At the end of each drone arm this part holds a motor and houses its speed controller, with the motor above or, turned over, below. From the crossing of arm and rotor axes, x outward and z to the motor: a 16 mm carbon tube ends at x = -29, with a 3.1 mm slot 4.5 mm deep at its -z side; the motor's foot, 38 mm across at z = 7 and widening to 57 mm at z = 11.2, has a 17 mm bore, 2 mm deep, and four M3 threads on a 25 mm circle at 45 degrees; the 42 x 46 x 1.6 mm controller, its corners cut back to 12.4 x 11.4 mm from centre, needs 8 mm above it, room for its three 4.3 mm sockets, which lie on it from x = 15.2 to 22.7 at y = 0 and ±7 and take plugs with 5.2 mm sleeves from outside, a way inward for its 10.2 x 5.2 mm plug, with a seat for a 12.5 mm rubber lead grip 4 mm thick, and below it a 1.4 mm cover down to z = -8 and a heat sink under that, both on M2.5 screws at 33 x 31 mm. Thrust is 35 N, torque 0.7 N m; 400 a year, outdoors.

Collar, lead way and controller room in one piece would need a costly mould at 400 a year, so it is sintered in PA12.

The collar grips the tube over 28 mm with a 16.05 mm bore. It is slit by 1 mm along a ridge, and two M2.5 screws draw it shut. At its middle the thrust gives 35 N x 43 mm = 1.5 N m. A 3 mm key in the tube's slot sets the rotor upright, so the clamp isn't relied on for angle.

The motor stands on a 3.5 mm seat, centred by a 16.7 mm pilot. Nylon would creep under its screws, so the holes are 5.2 mm and take metal spacers. Inside the pilot is a 1 mm relief.

Ledges above the board let a pad press it up from the heat sink. Four corner bosses hold M2.5 inserts, and the side walls are 1.7 mm. The plugs enter through a shallow bay at the outer end.

The model, in build123d:

```python
"""Motor mount. A slit collar that is keyed and clamped on the arm tube, and a box for the speed controller under the motor's seat."""

import math
from build123d import *

CORNERS = [(-1, -1), (1, -1), (-1, 1), (1, 1)]
M2_5_CLEAR = 2.9
INSERT_DEPTH = 6.5
SPACER_SEAT = 5.2
PRINT_PLAY = 0.3
TUBE_D = 16
TUBE_BORE = 14
MOUNT_TOP, MOUNT_BOTTOM, MOUNT_HALF, MOUNT_OUT, MOUNT_IN, MOUNT_NECK, MOUNT_R = 7, -8, 25, 24, -21, (-33, 10), 4.5
COVER_T, COVER_X = 1.4, -23
COLLAR_D, COLLAR_END, COLLAR_START, TUBE_END = 21, -57, -24, -29
RIDGE_W, RIDGE_TOP, RIDGE_END, RIDGE_SLIT = 8, 13.4, -33, 1
COLLAR_SCREWS, COLLAR_POCKET, COLLAR_NUT_SINK = [(10.6, x) for x in (-51, -39)], 5.3, 1      # across the slit, as (z, x)
KEY_W = 3
KEY_L = 4
ESC_L, ESC_W, ESC_T, ESC_CORNER, ESC_ROOM_TOP, ESC_LEDGE = 42, 46, 1.6, (12.4, 11.4), 3.5, 1.3
ESC_PAD_T = 2
ESC_PAD_SQUEEZE = 0.4
ESC_Z = MOUNT_BOTTOM + ESC_PAD_T - ESC_PAD_SQUEEZE
MOUNT_WAY, WAY_Z, WAY_NECK = 12, -0.5, (11, 7)                 # the arm's plugs pass
GRIP_X = -27.5
GRIP_T = 4
SHAFT_RELIEF = (9, 1)
MOTOR_PILOT = (16.7, 13.7, 1.2)
BULLET_D = 4.3
BULLET_L = 7.5
PHASE_X = 15.2
PHASE_ROWS = (-7, 0, 7)
BAY_W = 21
SINK_SCREWS = (33, 31)
MOTOR_PCD = 25
CLAMP_PLAY = 0.05
NUT_TRAP = 5.8
ON_FLOOR = (Align.CENTER, Align.CENTER, Align.MIN)


def sin(a):
    return math.sin(math.radians(a))


def cos(a):
    return math.cos(math.radians(a))


def grid(size):
    """The four corners of a rectangle about the origin."""
    return [(sx * size[0] / 2, sy * size[1] / 2) for sx, sy in CORNERS]


def circle_of(radius, count, start=0):
    return [(radius * cos(start + 360 * k / count), radius * sin(start + 360 * k / count)) for k in range(count)]


def both_sides(half):
    """A whole outline from the points of its +x half."""
    return [*half, *((-x, y) for x, y in reversed(half))]


def outline(points, plane=Plane.XY, radius=0):
    """A polygon, drawn anticlockwise, with rounded corners."""
    turn = sum(a[0] * b[1] - a[1] * b[0] for a, b in zip(points, [*points[1:], points[0]]))
    with BuildSketch(plane, mode=Mode.PRIVATE) as sketch:
        Polygon(*(points if turn > 0 else points[::-1]), align=None)
        if radius:
            fillet(sketch.vertices(), radius)
    return sketch.sketch


def prism(points, low, high, mode=Mode.ADD, plane=Plane.XY, radius=0):
    extrude(outline(points, plane.offset(low), radius), high - low, mode=mode)


def rods(places, d, low, high, mode=Mode.ADD, plane=Plane.XY):
    with Locations(*(plane.location * Pos(x, y, low) for x, y in places)):
        Cylinder(d / 2, high - low, align=ON_FLOOR, mode=mode)


def bores(places, d, low, high, plane=Plane.XY):
    rods(places, d, low, high, Mode.SUBTRACT, plane)


def block(x, y, z, mode=Mode.ADD):
    """A box between the pairs of limits."""
    with Locations((x[0], y[0], z[0])):
        Box(x[1] - x[0], y[1] - y[0], z[1] - z[0], align=(Align.MIN,) * 3, mode=mode)


def about(size):
    return -size / 2, size / 2


AXIS = [(0, 0)]
ALONG_X, ALONG_Y = Plane.YZ, Plane.ZX          # sketch axes (y, z) and (z, x)
MOTOR_SCREWS = circle_of(MOTOR_PCD / 2, 4, 45)


def make_ring(outside, bore, height):
    with BuildPart() as part:
        with BuildSketch():
            Circle(outside / 2)
            Circle(bore / 2, mode=Mode.SUBTRACT)
        extrude(amount=height)
    return part.part


def cross(length, width, grow=0):
    """A plan that is notched round the heat sink's four bosses."""
    x, y, u, v = length / 2 + grow, width / 2 + grow, ESC_CORNER[0] + grow, ESC_CORNER[1] + grow
    return both_sides([(u, -y), (u, -v), (x, -v), (x, v), (u, v), (u, y)])


def nut_trap(u, v, size=NUT_TRAP):
    return [(u + a, v + b) for a, b in circle_of(size / math.sqrt(3), 6, 30)]


def mount_box():
    """The outside of mount and cover, with a bay for the motor's plugs."""
    plan = [(MOUNT_NECK[0], -MOUNT_NECK[1]), (MOUNT_IN, -MOUNT_HALF), (MOUNT_OUT, -MOUNT_HALF), (MOUNT_OUT, MOUNT_HALF), (MOUNT_IN, MOUNT_HALF), MOUNT_NECK]
    with BuildPart(mode=Mode.PRIVATE) as part:
        prism(plan, MOUNT_BOTTOM, MOUNT_TOP, radius=MOUNT_R)
        chamfer([*part.edges().group_by(Axis.Z)[0], *part.edges().group_by(Axis.Z)[-1]], 0.6)
        block((PHASE_X + BULLET_L, MOUNT_OUT), about(BAY_W), (MOUNT_BOTTOM, MOUNT_TOP), Mode.SUBTRACT)
    return part.part


r, bore, floor, board_top = COLLAR_D / 2, (TUBE_D + CLAMP_PLAY) / 2, MOUNT_BOTTOM + COVER_T, ESC_Z + ESC_T
with BuildPart() as part:
    add(mount_box())
    revolve(outline([(COLLAR_END, 0), (COLLAR_END, r - 0.5), (COLLAR_END + 0.5, r), (COLLAR_START - 4, r), (COLLAR_START + 3, r - 4), (COLLAR_START + 3, 0)]), Axis.X)
    block((COLLAR_END + 1, RIDGE_END), about(RIDGE_W), (0, RIDGE_TOP))
    revolve(outline([(COLLAR_END, 0), (COLLAR_END, bore + 0.6), (COLLAR_END + 0.6, bore), (TUBE_END, bore), (TUBE_END, 0)]), Axis.X, mode=Mode.SUBTRACT)
    prism(both_sides([(KEY_W / 2, -r + 1), (KEY_W / 2, -TUBE_BORE / 2 + 0.3)]), TUBE_END - KEY_L, TUBE_END, plane=ALONG_X)
    block((COLLAR_END, RIDGE_END), about(RIDGE_SLIT), (0, RIDGE_TOP), Mode.SUBTRACT)
    bores(COLLAR_SCREWS, M2_5_CLEAR, *about(RIDGE_W), ALONG_Y)
    bores(COLLAR_SCREWS, COLLAR_POCKET, -r, -RIDGE_W / 2, ALONG_Y)
    for hole in COLLAR_SCREWS:
        prism(nut_trap(*hole, COLLAR_POCKET), RIDGE_W / 2 - COLLAR_NUT_SINK, r, Mode.SUBTRACT, ALONG_Y)
    # The way for the leads, and the controller's room
    prism([(y, WAY_Z + z) for y, z in both_sides([(WAY_NECK[0] / 2, z) for z in about(WAY_NECK[1])])], TUBE_END, GRIP_X, Mode.SUBTRACT, ALONG_X, 1.5)
    bores([(0, WAY_Z)], MOUNT_WAY, GRIP_X, GRIP_T - ESC_L / 2, ALONG_X)
    block((COVER_X - PRINT_PLAY, MOUNT_OUT), about(2 * MOUNT_HALF), (MOUNT_BOTTOM, floor), Mode.SUBTRACT)
    block((COVER_X - PRINT_PLAY, 0), about(MOUNT_WAY), (floor, WAY_Z), Mode.SUBTRACT)
    prism(cross(ESC_L, ESC_W, PRINT_PLAY), floor, board_top, Mode.SUBTRACT)
    block(about(2 * (ESC_CORNER[0] + PRINT_PLAY)), about(ESC_W + 2 * PRINT_PLAY), (board_top, ESC_ROOM_TOP), Mode.SUBTRACT)
    block((-ESC_L / 2 - PRINT_PLAY, PHASE_X - PRINT_PLAY), about(2 * (ESC_CORNER[1] + PRINT_PLAY - ESC_LEDGE)), (board_top, ESC_ROOM_TOP), Mode.SUBTRACT)
    for y in PHASE_ROWS:
        block((0, MOUNT_OUT), [y + v for v in about(BULLET_D + 2 * PRINT_PLAY)], (floor, board_top + BULLET_D + PRINT_PLAY), Mode.SUBTRACT)
    bores(grid(SINK_SCREWS), 3.5, floor, floor + INSERT_DEPTH)
    # The motor's seat
    with Locations((0, 0, MOUNT_TOP)):
        add(make_ring(*MOTOR_PILOT))
    chamfer(part.edges().filter_by(GeomType.CIRCLE).filter_by_position(Axis.Z, MOUNT_TOP + 1, MOUNT_TOP + 2).filter_by(lambda e: abs(2 * e.radius - MOTOR_PILOT[0]) < 1e-3), 0.4)
    bores(MOTOR_SCREWS, SPACER_SEAT, ESC_ROOM_TOP, MOUNT_TOP)
    bores(AXIS, SHAFT_RELIEF[0], MOUNT_TOP - SHAFT_RELIEF[1], MOUNT_TOP)

result = part.part
```
